This part is the skeleton inside a mains curtain motor, between control board and gearbox. Positions count from the case's middle, heights from its underside, in mm.

- Shell: leaves 45.9 x 60.9.
- Gearbox: rests at height 60; ST2.2 x 9.5 screws at (±19.4, -5.4) reach 7.5 mm into this part. Two guides for the supply board's upper edge hang from it to height 55, at x ±20 to ±22.4, y -8 to -12.6, with 0.8 mm root radii.
- Motor: 31 across at (2, 12.4), tail at height 20.5; a rubber sleeve at heights 28 to 36 needs support at radius 16.6.
- Mains inlet: 20 x 11 at (0, 21), top at 16.8. Its two sleeved solder lugs reach forward to y 9 at heights 13.5 to 16.5. Its two double-insulated wires run at height 15 to the supply board.
- Supply board: 42.4 wide, upright, y -9.5 to -11.1, foot at 12.7. Its two 24 V leads, 1.2 across, run back over the motor's side at x -15, heights 57 and 54.
- Control board: top at 9.1; ST2.2 x 9.5 screws at (-18.5, 13) and (18.5, 25.5), 2 mm pegs at (±18, -20). Plugs rise to 17.1 at (-17, 25.5), (-17, 19.5) and (-15.8, 0.2).
- Keep mains apart from motor and low voltage, flame class V0.
- Pass a 50 N push on the inlet to the gearbox.
- 50,000 a year.

One moulding has to insulate, locate and carry load, so I use flame-retardant PC-ABS, injection moulded.

A 1.5 mm deck lies over the control board, with openings for the three plugs. A duct 15 mm wide inside encloses the inlet's lugs and wires. Its 1.8 mm roof ends at height 18.6, which leaves 1.9 mm under the motor. The duct is open below, where the lugs' sleeves and the wires' own insulation must do, so steel coming up through the deck forms it without a slide.

An insulating wall crosses the frame between motor and supply board. It is 2 mm thick at the deck and about 1.2 mm at the top, because half a degree of draft acts over 47 mm. Curved struts round the motor back the rubber sleeve and take the inlet's push up to the gearbox.

The two screw posts are cored from below, which keeps their walls thin, and have 12 mm pilots at the top. Each post's top has a 0.8 mm chamfer on the side toward the supply board. A plain rim would run into the root radius of the gearbox's guide beside it, by up to 0.3 mm in height, and the gearbox couldn't sit flat at 60. Grooved guides hold the supply board's lower edge.

CAD program (build123d, mm):

```python
"""Frame."""

import math
from build123d import *

DRAFT, LONG_DRAFT, SHUT_DRAFT = 1, 0.5, 4  # the last where the halves of a mould shut on each other
ROOT_R = 0.8
SMALL_PILOT = 1.8
SMALL_CLEAR = 2.5
GROOVE_PLAY = 0.25
CASE_W = 50
CASE_L = 65
CASE_R = 7
CORE_INSET = 2.4  # from the case's outside to the frame's edge
CORNER_BORE = 4.6
OUT = (0, -8.5)  # axis of the gearbox's output; the motor's place is worked out from it
INLET_AT = (0, 21)
INLET_H = 16.8
INLET_NOSE = (20, 11)
BOARD_T = 1.6
CONTROL_Z = 7.5
CONTROL_TOP = CONTROL_Z + BOARD_T
PLATE_SCREWS, PLATE_PINS = [(-18.5, 13), (18.5, 25.5)], [(-18, -20), (18, -20)]
MOTOR_JACK = (-17, 19.5)
ENCODER_JACK = (-15.8, 0.2)
DECK_Z, DECK_T = 11.2, 1.5
DECK_TOP = DECK_Z + DECK_T
DECK_SEAT = 11.8
WEB_Y, WEB_T = -5.4, 2
POSTS = [(side * 19.4, WEB_Y) for side in (-1, 1)]
POST_D = 5.8
POST_PILOT_L = 12
SUPPLY_Y = -9.5
SUPPLY_W = 42.4
DUCT_W, DUCT_WALL, DUCT_ROOF = 15, 1.5, 1.8  # covers the inlet and its leads
LOW_VOLT_X, LOW_VOLT_ZS = -15, (57, 54)  # plus, minus
MOTOR_Z = 60
MOTOR_D = 31
SLEEVE_Z = 28
SLEEVE_H = 8
SLEEVE_T = 1.3
SLEEVE_SQUEEZE = 0.2
STAGES = [(0.4, 13, 38), (0.5, 12, 39), (0.8, 11, 23), (0.8, 11, 35)]  # module, pinion, wheel, from the motor on
BEARINGS_TO_MOTOR = (125, 58, 6, -136)  # directions from the output to the third, second and first gear and the motor


def polar(radius, angle, about=(0, 0)):
    return about[0] + radius * math.cos(math.radians(angle)), about[1] + radius * math.sin(math.radians(angle))


MOTOR_AT = OUT
for (module, small, large), way in zip(STAGES[::-1], BEARINGS_TO_MOTOR):  # from axis to axis, back to the motor
    MOTOR_AT = polar(module * (small + large) / 2, way, MOTOR_AT)


def level(z):
    return Plane.XY.offset(z)


def oblong(width, length, radius=0, at=(0, 0)):
    with BuildSketch(mode=Mode.PRIVATE) as outline:
        with Locations(at):
            RectangleRounded(width, length, radius) if radius else Rectangle(width, length)
    return outline.sketch


def between(x0, x1, y0, y1, radius=0):
    return oblong(abs(x1 - x0), abs(y1 - y0), radius, ((x0 + x1) / 2, (y0 + y1) / 2))


def case_outline(inset=0):
    return oblong(CASE_W - 2 * inset, CASE_L - 2 * inset, CASE_R - inset)


def sector(inner, outer, start, end, about=(0, 0)):
    with BuildSketch(mode=Mode.PRIVATE) as outline:
        with BuildLine():
            arcs = [CenterArc(about, radius, start, end - start) for radius in (outer, inner)]
            Line(arcs[0] @ 1, arcs[1] @ 1)
            Line(arcs[1] @ 0, arcs[0] @ 0)
        make_face()
    return outline.sketch


def prism(outline, z0, z1, draft=DRAFT, on=Plane.XY):
    """A sketch drawn from z0 to z1 of the plane; it narrows by the draft on its way."""
    face = outline.faces()[0]
    face = face if face.normal_at().Z > 0 else -face
    solid = Solid.extrude(face, (0, 0, abs(z1 - z0)))
    if draft:
        solid = solid.draft([wall for wall in solid.faces() if abs(wall.normal_at().Z) < 0.5], Plane.XY, draft)
    return on.location * Pos(0, 0, z0) * (solid if z1 > z0 else solid.mirror(Plane.XY))


def pad(outline, z0, z1, draft=DRAFT, on=Plane.XY, mode=Mode.ADD):
    add(prism(outline, z0, z1, draft, on), mode=mode)


def pocket(outline, z0, z1, draft=DRAFT, on=Plane.XY):
    pad(outline, z0, z1, draft, on, Mode.SUBTRACT)


def boss(places, d, z0, z1, draft=DRAFT, on=Plane.XY, mode=Mode.ADD):
    """Round bosses, d across at z0, that narrow by the draft toward z1."""
    height = abs(z1 - z0)
    for x, y in places:
        base = Plane(on.from_local_coords((x, y, z0)), x_dir=on.x_dir, z_dir=on.z_dir * (1 if z1 > z0 else -1))
        tip = d / 2 - height * math.tan(math.radians(draft))
        add(Solid.make_cone(d / 2, tip, height, base) if draft else Solid.make_cylinder(d / 2, height, base), mode=mode)


def bore(places, d, z0, z1, draft=0, on=Plane.XY):
    boss(places, d, z0, z1, draft, on, Mode.SUBTRACT)


def rims(part, z):
    return part.edges().filter_by_position(Axis.Z, z - 0.001, z + 0.001).filter_by(lambda e: e.bounding_box().size.Z < 0.001)


def basin(outline, z0, z1, draft=DRAFT, radius=ROOT_R):
    """The room of a pocket whose walls meet its floor, at z1, in a radius."""
    room = prism(outline, z0, z1, draft)
    return room.fillet(radius, rims(room, z1))


def rooted(outline, z0, z1, draft=DRAFT):
    """A wall or boss that stands on z0 with a radius round its root."""
    wall = prism(outline, z0, z1, draft)
    box, under = wall.bounding_box(), z0 - math.copysign(1, z1 - z0)
    floor = prism(between(box.min.X - 2, box.max.X + 2, box.min.Y - 2, box.max.Y + 2), z0, under, 0)
    both = wall.fuse(floor)
    return both.fillet(ROOT_R, rims(both, z0).filter_by(lambda edge: edge.distance_to(wall) < 0.001)).cut(floor)


def disc(d, at):
    return Face(Wire.make_circle(d / 2, Plane(at)))


def board_grooves(z0, z1):
    for side in (-1, 1):
        guide = between(side * (SUPPLY_W / 2 - 1.2), side * (CASE_W / 2 - CORE_INSET - 0.15), SUPPLY_Y + 1.5, SUPPLY_Y - BOARD_T - 1.5)
        add(rooted(guide, z0, z1, LONG_DRAFT) & prism(case_outline(CORE_INSET), z0, z1, 0))
        pocket(between(0, side * (SUPPLY_W / 2 + GROOVE_PLAY), SUPPLY_Y + GROOVE_PLAY, SUPPLY_Y - BOARD_T - GROOVE_PLAY), z1, z0, LONG_DRAFT)


def inlet_plan(wall):
    return oblong(INLET_NOSE[0] + 0.4 + 2 * wall, INLET_NOSE[1] + 0.4 + 2 * wall, 1 + wall, INLET_AT)


def duct_plan():
    with BuildSketch(mode=Mode.PRIVATE) as outline:
        add(inlet_plan(DUCT_WALL))
        add(between(-DUCT_W / 2 - DUCT_WALL, DUCT_W / 2 + DUCT_WALL, WEB_Y, INLET_AT[1]))
    return outline.sketch


def mains_duct():
    """The room for the inlet, its lugs and their leads; it is open below, and leads through the insulating wall."""
    mouth = between(-DUCT_W / 2, DUCT_W / 2, WEB_Y - WEB_T / 2 - ROOT_R - 0.4, WEB_Y + WEB_T)
    leads = basin(between(-DUCT_W / 2, DUCT_W / 2, WEB_Y, INLET_AT[1]), DECK_Z, INLET_H)
    return prism(inlet_plan(0), DECK_Z, INLET_H) + leads + prism(mouth, DECK_Z, INLET_H, SHUT_DRAFT)


cradle = MOTOR_D / 2 + SLEEVE_T - SLEEVE_SQUEEZE - 0.1
with BuildPart() as frame:
    pad(case_outline(CORE_INSET), DECK_Z, DECK_TOP, 0)
    add(rooted(oblong(CASE_W - 2 * CORE_INSET, WEB_T, 0, (0, WEB_Y)), DECK_TOP, MOTOR_Z, LONG_DRAFT))  # insulating wall
    add(rooted(duct_plan(), DECK_TOP, INLET_H + DUCT_ROOF))  # shuts the mains off from the motor, and stiffens the deck
    fillet(rims(frame, INLET_H + DUCT_ROOF).filter_by(Axis.X).sort_by(Axis.Y)[0], ROOT_R)
    with BuildSketch(mode=Mode.PRIVATE) as struts:  # they cradle the motor, and pass the push on the inlet to the gearbox
        add(between(MOTOR_AT[0] + cradle, MOTOR_AT[0] + cradle + WEB_T, WEB_Y, MOTOR_AT[1]))
        for start, end in ((0, 66), (114, 143)):
            add(sector(cradle, cradle + WEB_T, start, end, MOTOR_AT))
    for strut in struts.faces():
        add(rooted(strut, DECK_TOP, MOTOR_Z, LONG_DRAFT))
    add(rooted(sector(cradle, cradle + 1.7, 188, 207, MOTOR_AT), DECK_TOP, SLEEVE_Z + SLEEVE_H, LONG_DRAFT))
    add(rooted(between(MOTOR_AT[0] - cradle, -DUCT_W / 2 - 0.5, 6.5, 8), DECK_TOP, INLET_H + DUCT_ROOF))  # rib of the short cradle
    add([rooted(disc(POST_D, post), DECK_TOP, MOTOR_Z, LONG_DRAFT) for post in POSTS])
    board_grooves(DECK_TOP, DECK_TOP + 10)
    pad(case_outline(CORE_INSET), DECK_Z, MOTOR_Z, 0, mode=Mode.INTERSECT)
    boss(PLATE_SCREWS, 6.8, DECK_Z, CONTROL_TOP, 20)
    boss(PLATE_PINS, 5, DECK_Z, CONTROL_TOP, 0)
    bore(PLATE_SCREWS, CORNER_BORE, DECK_TOP + ROOT_R, DECK_SEAT, DRAFT)
    bore(POSTS, POST_D - 2.4, DECK_Z, MOTOR_Z - POST_PILOT_L, LONG_DRAFT)
    bore(POSTS, SMALL_PILOT, MOTOR_Z, MOTOR_Z - POST_PILOT_L, LONG_DRAFT)
    # Chamfers the posts' tops, clear of the root radii of the gearbox's guides
    pocket(between(-CASE_W / 2, CASE_W / 2, SUPPLY_Y - 3, SUPPLY_Y + 1.5 + ROOT_R + 0.1), MOTOR_Z, MOTOR_Z - 1, 45)
    bore(PLATE_SCREWS, SMALL_CLEAR, CONTROL_TOP, DECK_TOP)
    bore(PLATE_PINS, 2.2, CONTROL_TOP, DECK_Z)
    with BuildSketch(level(DECK_Z)):  # ways for the three plugs
        add(between(-CASE_W / 2, -13.3, MOTOR_JACK[1] - 3, CASE_L / 2, 1))
        add(between(-CASE_W / 2, -12.6, MOTOR_JACK[1] - 3, MOTOR_JACK[1] + 2.7, 0.5))
        add(between(-CASE_W / 2, -10.3, ENCODER_JACK[1] - 2.6, ENCODER_JACK[1] + 2.6, 0.5))
    extrude(amount=DECK_T + ROOT_R, mode=Mode.SUBTRACT)
    add(mains_duct(), mode=Mode.SUBTRACT)
    pocket(oblong(3.4, 2 * WEB_T, 0, (LOW_VOLT_X, WEB_Y)), MOTOR_Z, LOW_VOLT_ZS[1] - 2)

result = frame.part
```
